Between a hydraulic motor and the first gear of a track drive, one small part couples the two shafts and turns the brake's discs.

- Datum: the face of the gear shaft's ball bearing, positive toward the motor. This part rests against the inner ring only, which is about 32 across.
- Gear shaft: 20.04 mm, reaching to 30, pressed in, with a 6 mm key, 22 long with round ends.
- Motor shaft: 20 mm, from 53 onward, slip fit, with a 6 mm key.
- Two friction discs, 3 thick, at 4 to 7 and 9 to 12, with hexagon bores of 36 across flats. They must slide along it.
- Room: 43 mm diameter up to 4, then 46 up to 90.
- Torque 33 N m both ways, in oil. 400 a year.

The discs' bores are 36 mm hexagons, so hexagon bar of that size in C45 gives their drive without milling a spline. Its corners measure 41.6 mm, which clears the 43 mm throat.

It is sawn and faced to 76 mm. The gear shaft then sits 30 mm deep and the motor's shaft 23 mm, with a gap between their ends, so neither pushes on the other.

The first 3.5 mm are turned down to 30 mm, so that the part touches only the bearing's inner ring. At the motor end the corners are chamfered, which lets the discs slip on.

One 20 mm bore runs right through, with one broached keyway, 6 wide and 2.8 deep, for both keys. At least 5 mm of steel is left over it in the hexagon. On the gear shaft's key, 33 N m presses with about 80 MPa, which C45 takes without hardening.

The part in OpenSCAD (millimetres):

```openscad
// Brake hub, about Z. The bearing's face, the brief's datum, lies at z = -159, and the motor is toward -Z.

$fn = 96;
eps = 0.01;

EDGE = 0.5;  // broken edge
INPUT_Z = -159;
NECK_D = 30;
STUB_D = 20;
KEY_W = 6;
BRAKE_HUB_AF = 36;
BRAKE_HUB_L = 76;

BRAKE_HUB_NOSE = 3.5;
KEYWAY_TO = STUB_D / 2 + 2.8;

end = INPUT_Z - BRAKE_HUB_L;
corner = BRAKE_HUB_AF / 2 + 2;
corner_chamfer = 3;

// Half section: radius, z
section = [
    [STUB_D / 2, INPUT_Z - EDGE],
    [STUB_D / 2 + EDGE, INPUT_Z],
    [NECK_D / 2, INPUT_Z],
    [NECK_D / 2, INPUT_Z - BRAKE_HUB_NOSE],
    [corner + 2, INPUT_Z - BRAKE_HUB_NOSE],
    [corner + 2, end + corner_chamfer],
    [corner + 2 - corner_chamfer, end],
    [STUB_D / 2 + EDGE, end],
    [STUB_D / 2, end + EDGE],
];

module hexagon(af) {
    circle(r = af / 2 / cos(30), $fn = 6);
}

// Couples motor and pinion, and carries the discs on its hexagon
module hub() {
    intersection() {
        rotate_extrude() polygon(section);

        translate([0, 0, end - eps])
            linear_extrude(BRAKE_HUB_L + 2 * eps)
                difference() {
                    hexagon(BRAKE_HUB_AF);
                    translate([0, -KEY_W / 2]) square([KEYWAY_TO, KEY_W]);
                }
    }
}

hub();
```
